The base motor of a desktop robot stands upright on the turning axis, shaft down, and rides round with the turret. We need the piece that carries it, 400 a year, indoors.

Positions are in mm from the turning axis, left/forward:
- Below: three posts with M4 threads at -18/-26, 18/-26 and 0/32.
- Above: a gearbox with a 22 mm pilot 2 mm high, four M3 threads on a 28 mm circle at 45° to the axes, and a shaft 8 mm across and 21.5 mm long, with a 3 mm key that reaches 5.2 mm from the axis.
- A fixed spindle, 34 mm across, ends 1 mm below the posts' tops. It clamps the shaft and needs at least 14 mm of it.
- A switch stand on top, with two M3 threads at -8.5/43 and -8.5/52, screwed from below.

The drive weighs 0.72 kg and reacts with up to 7.6 N m. The shaft is clamped first, so this piece must then settle where the shaft puts it.

The clamp wants shaft length, so the plate must be thin. At 6 mm, and with the 1 mm gap, 14.5 mm of shaft is left in the spindle. That thickness still takes a pilot recess 2.5 mm deep with 3.5 mm under it.

The gearbox's screws stand over the spindle's rim, with only 1 mm between. Their heads therefore go into counterbores 6 mm across and 2 mm deep, which hide a low button head completely.

The three post holes are 4.5 mm for M4, so the plate can shift 0.25 mm any way to follow the clamped shaft before it is tightened. The torque is no burden: 7.6 N m over three posts at about 32 mm is 80 N each.

The outline is a plain rectangle, 62 × 91 mm with 6 mm corners, longer in front to reach under the stand. It is cut by laser from 6061. The pilot and all holes are then machined from above, the counterbores in a second set-up from below, and it is anodised.

CAD program (FreeCAD, mm):

```python
"""Motor deck. Carries the base drive and the switch stand. From the turning axis, x is left and y is backward; z = 0 is the underside, on the posts"""

import FreeCAD as App
import Part
from FreeCAD import Vector
from math import cos, radians, sin


def polar(radius, angle, centre=(0, 0)):
    return (centre[0] + radius * cos(radians(angle)), centre[1] + radius * sin(radians(angle)))


def circle_of(diameter, count, first=0):
    return [polar(diameter / 2, first + 360 * k / count) for k in range(count)]


CLEAR = {2: 2.4, 2.5: 2.9, 3: 3.4, 4: 4.5, 5: 5.5, 6: 6.6}  # clearance holes, ISO 273
LEAD = 0.3  # lead-in of seats, spigots and shaft ends
SHAFT_PORT = 12
POSTS = [(-18, 26), (18, 26), (0, -32)]
DECK_T = 6
DECK_HALF, DECK_FRONT, DECK_REAR, DECK_COUNTERBORE = 31, 58, 33, (6, 2)
STAND = (-8.5, -47.5)
STAND_PITCH = 9
STAND_SCREWS = [(STAND[0], STAND[1] + side * STAND_PITCH / 2) for side in (-1, 1)]
PILOT_D, PILOT_H, GEAR_SCREWS = 22, 2, circle_of(28, 4, 45)
Z = Vector(0, 0, 1)


def holes(points, into, diameter, depth, lead=0, counterbore=None):
    """Holes that start at the points and run along into."""
    r = diameter / 2
    cutters = []
    for point in points:
        p = Vector(*point)
        cutters.append(Part.makeCylinder(r, depth, p, into))
        if counterbore:
            cutters.append(Part.makeCylinder(counterbore[0] / 2, counterbore[1], p, into))
        elif lead:
            cutters.append(Part.makeCone(r + lead, r, lead, p, into))
    return cutters


def level(points, z=0):
    return [(x, y, z) for x, y in points]


deck = Part.makeBox(2 * DECK_HALF, DECK_FRONT + DECK_REAR, DECK_T, Vector(-DECK_HALF, -DECK_FRONT, 0))
deck = deck.makeFillet(6, [e for e in deck.Edges if e.BoundBox.ZLength > DECK_T / 2])

cutters = holes([(0, 0, DECK_T)], -Z, PILOT_D, PILOT_H + 0.5, LEAD)
cutters += holes([(0, 0, 0)], Z, SHAFT_PORT, DECK_T)
cutters += holes(level(GEAR_SCREWS), Z, CLEAR[3], DECK_T, counterbore=DECK_COUNTERBORE)
cutters += holes(level(POSTS), Z, CLEAR[4], DECK_T)
cutters += holes(level(STAND_SCREWS), Z, CLEAR[3], DECK_T)
for cutter in cutters:
    deck = deck.cut(cutter)

result = deck.removeSplitter()
Part.show(result)
```
